The rear end of a small servo motor needs a piece that carries the back bearing, 6 × 15 × 5, and the position sensor's board; three motors an arm make 1,200 a year. It closes a 44 mm brake that has a centring recess of 34 mm, 1.2 mm deep, and three M2.5 × 30 screws on a 39 mm circle pass through it and the 14 mm brake into threads that need 5 mm of screw. The bearing starts flush with the brake's rear face and must be free to slide under a 0.5 mm wave washer; the shaft ends 5.5 mm behind that face and carries an 8 mm magnet, 3.5 mm long. A 33 mm round board with two M2 screws on a 28 mm circle faces the magnet, and an earth wire needs an M2.5 screw of its own.

Screw length sets the thickness: 30 − 14 − 5 = 11 mm. I turn the shield from 6061-T6 bar at the brake's 44 mm, with a 34 mm spigot 1 mm long that centres it in the brake.

The bearing seat is bored to 15.01 mm, so that the outer ring can slide. The wave washer behind it then presses the rotor toward the front bearing and takes up the end play.

A bore of 11 mm lets the 8 mm magnet through the web behind the bearing. From the rear, a recess of 22 mm, 3 mm deep, makes room for the sensor chip that faces the magnet. The board's two M2 threads lie outside this recess, 4.1 mm deep.

The earth screw gets its own M2.5 thread on the 39 mm circle, between two of the clearance holes, so the wire doesn't hang on a screw that also clamps the motor. The surface stays bare for that contact.

The model, in FreeCAD:

```python
"""Wrist motor end shield. The motor's front face is z = 0 and its rear looks toward -z; the brake's rear face is at z = -55."""

import math
import FreeCAD as App
import Part
from FreeCAD import Vector

LEAD_IN = 0.4
PITCH = {2: 0.4, 2.5: 0.45, 3: 0.5, 4: 0.7, 5: 0.8, 6: 1, 10: 1, 16: 1.5}
CLEARANCE = {2: 2.2, 2.5: 2.9, 3: 3.4, 4: 4.5, 5: 5.5, 6: 6.6, 10: 11}
SLIP = 0.02
RING_FIT = 0.01
WAVE_GAP = 0.5


def polar(radius, angle):
    return radius * math.cos(math.radians(angle)), radius * math.sin(math.radians(angle))


def circle(diameter, count, start=0):
    return [polar(diameter / 2, start + 360 * k / count) for k in range(count)]


class MOTOR_100:
    od = 44
    length = 41
    stator = 34
    bearing = (6, 15, 5)
    brake = 14
    shield = 11
    tie_m = 2.5
    tie_pcd = 39


ENCODER_SCREWS = circle(28, 2, 90)


def rods(points, diameter, low, high):
    """Round bosses or holes between two levels."""
    return [Part.makeCylinder(diameter / 2, high - low, Vector(x, y, low)) for x, y in points]


def tapped(at, size, back, deep):
    return (rods(at, size, back, back + deep)
            + rods(at, size - PITCH[size], back, back + deep + 2 * PITCH[size]))


def clear_holes(at, size, back, front):
    return rods(at, CLEARANCE[size], back, front + 0.5)


def steps(start, *lengths, inside=False):
    """The (radius, z) line of a row of (diameter, end) steps, with a lead-in on every corner that stands out."""
    way, line = 1 if inside else -1, []
    for k, (d, end) in enumerate(lengths):
        before, after = (way * (lengths[j][0] - d) / 2 if 0 <= j < len(lengths) else 1 for j in (k - 1, k + 1))
        first, last = (min(LEAD_IN, step / 4 + 0.15, (end - start) / 3) if step > 0.3 else 0 for step in (before, after))
        line += [(d / 2 + way * first, start), (d / 2, start + first)] if first else [(d / 2, start)]
        line += [(d / 2, end - last), (d / 2 + way * last, end)] if last else [(d / 2, end)]
        start = end
    return line


def turned(outside, inside):
    """A lathe part about z from its outer and inner lines."""
    points = [Vector(r, 0, z) for r, z in inside + outside[::-1]]
    profile = Part.Face(Part.makePolygon(points + points[:1]))
    return profile.revolve(Vector(0, 0, 0), Vector(0, 0, 1), 360)


def motor_back(m):
    return -m.length - m.brake - m.shield


def tie_screws(m):
    return circle(m.tie_pcd, 3, 60)


def earth_screw(m):
    return polar(m.tie_pcd / 2, 30)


def end_shield(m):
    """The rear bearing slides in its seat, and a wave washer presses the rotor against the front one."""
    back, front = motor_back(m), -m.length - m.brake
    shape = turned(steps(back, (m.od, front), (m.stator - SLIP, front + 1)),
                   steps(back, (max(22, m.bearing[1] - 4), back + 3),
                         (m.bearing[1] - 4, front - m.bearing[2] - WAVE_GAP),
                         (m.bearing[1] + RING_FIT, front + 1), inside=True))
    holes = clear_holes(tie_screws(m), m.tie_m, back, front)
    holes += tapped(ENCODER_SCREWS, 2, back, 4.1)  # encoder board threads
    holes += tapped([earth_screw(m)], m.tie_m, back, 6.5)  # earth thread
    for hole in holes:
        shape = shape.cut(hole)
    return shape


result = end_shield(MOTOR_100)
Part.show(result)
```
